A gripper for parts of up to 2 kg has two of these, one facing the other. Each is carried by a pair of parallel links, so that it moves without tilting. Origin: the front link's pin; x toward the tip, z away from the workpiece.

- The rear link's pin is at x = −16, z = 8. Both pins are 4 mm in diameter and 20 mm long, held in the finger and turning in the links.
- The links are 12 mm wide, have ends of up to 4.5 mm radius, and swing through 70°.
- A rubber pad, 25 × 20 mm, is glued on toward the workpiece. Its back lies at z = −6.15, from x = 4.5 to 29.5.
- Grip force at the pad: up to 190 N.
- It reaches between parts on a tray, so the tip must be thin.
- Coolant and chips. 300 a year.

Pins held at one end only would tilt under the grip, so the finger straddles the links. A slot 12.4 mm wide leaves a 3.8 mm cheek on each side, and each pin is held in both. The slot runs right through to 6 mm past the front pin, so the links swing freely and chips fall out.

In front of the slot the finger is solid, 20 mm wide like the pad, and tapers to 4 mm at the tip. With the pad that makes 10 mm, thin enough to go between parts. The weakest section is at the slot's end, where the two cheeks are about 8.7 mm deep. Even 190 N at the pad's very tip, 23.5 mm away, gives only 190 × 23.5 / (7.6 × 8.7² / 6) = 47 MPa there.

Aluminium 6061 is therefore strong enough, and light on the arm. It is slotted, milled to its outline and anodised against coolant. The pin holes are 3.98 mm, for a press fit.

The model, in build123d:

```python
"""Finger. The front link's pin, the brief's origin, lies here at x = 259.47, z = 52.15; the axes point the same way."""

import math
from build123d import *

FIT = 0.02  # comes off the diameter of the pin holes, for a press fit
HAND_FRONT = 6.2
LINK_LONG = 50
LINK_ANGLE = 62
PIN = 4
DRIVE_PIVOT, IDLER_PIVOT = (220, 16), (236, 8)
PAD_FACE, PAD_THICK, TIP_X = 40, 6, 289
X = Vector(1, 0, 0)
Y = Vector(0, 1, 0)
UP = (Align.CENTER, Align.CENTER, Align.MIN)
CUT = Mode.SUBTRACT


def point(way, at, u=0, v=0):
    """The point at that coordinate along the axis of way; u and v are the two other coordinates, in order."""
    return Vector(at, u, v) if way.X else Vector(u, at, v) if way.Y else Vector(u, v, at)


def seat(at, way):
    """A place whose z points along way."""
    return Location(Plane(Vector(at), x_dir=Y if abs(way.X) > 0.99 else X - way * way.X, z_dir=way))


def boss(points, way, d, long, mode=Mode.ADD):
    with Locations(*[seat(p, way) for p in points]):
        Cylinder(d / 2, long, align=UP, mode=mode)


def drill(points, way, d, depth):
    """Holes into a face that looks along way."""
    boss(points, -way, d, depth, CUT)


def block(x, y, z, mode=Mode.ADD):
    with Locations((min(x), min(y), min(z))):
        Box(abs(x[1] - x[0]), abs(y[1] - y[0]), abs(z[1] - z[0]), align=Align.MIN, mode=mode)


def across(way, at):
    """The sketch plane square to way, with the coordinates that point() uses."""
    return Plane.YZ.offset(at) if way.X else Plane.XZ.offset(-at) if way.Y else Plane.XY.offset(at)


def prism(sketch, way, start, end, mode=Mode.ADD):
    extrude(across(way, start) * sketch, amount=abs(end - start), dir=point(way, 1 if end > start else -1), mode=mode)


def outline(*corners):
    """A polygon; a corner with a third number is rounded to that radius."""
    area = sum(a[0] * b[1] - a[1] * b[0] for a, b in zip(corners, corners[1:] + corners[:1]))
    with BuildSketch() as s:
        Polygon(*[c[:2] for c in (corners if area > 0 else corners[::-1])], align=None)
        for c in corners:
            if len(c) > 2:
                fillet(s.vertices().sort_by_distance((*c[:2], 0))[0], c[2])
    return s.sketch


def swung(pivot, long, angle):
    return pivot[0] + long * math.cos(math.radians(angle)), pivot[1] + long * math.sin(math.radians(angle))


KNUCKLES = [swung(pivot, LINK_LONG, LINK_ANGLE) for pivot in (DRIVE_PIVOT, IDLER_PIVOT)]

(ax, az), (bx, bz) = KNUCKLES
inner = PAD_FACE + PAD_THICK
with BuildPart() as p:
    prism(outline((ax - 8, az - 3, 4), (ax - 3, az + 8, 5), (bx + 9, bz + 1, 8), (TIP_X - 1, inner + 4, 1.5), (TIP_X - 1, inner), (bx - 5, inner, 3)), Y, -10, 10)
    block((220, bx + 6), (-HAND_FRONT, HAND_FRONT), (30, 80), CUT)
    drill([(x, 10, z) for x, z in KNUCKLES], Y, PIN - FIT, 20)

result = p.part
```
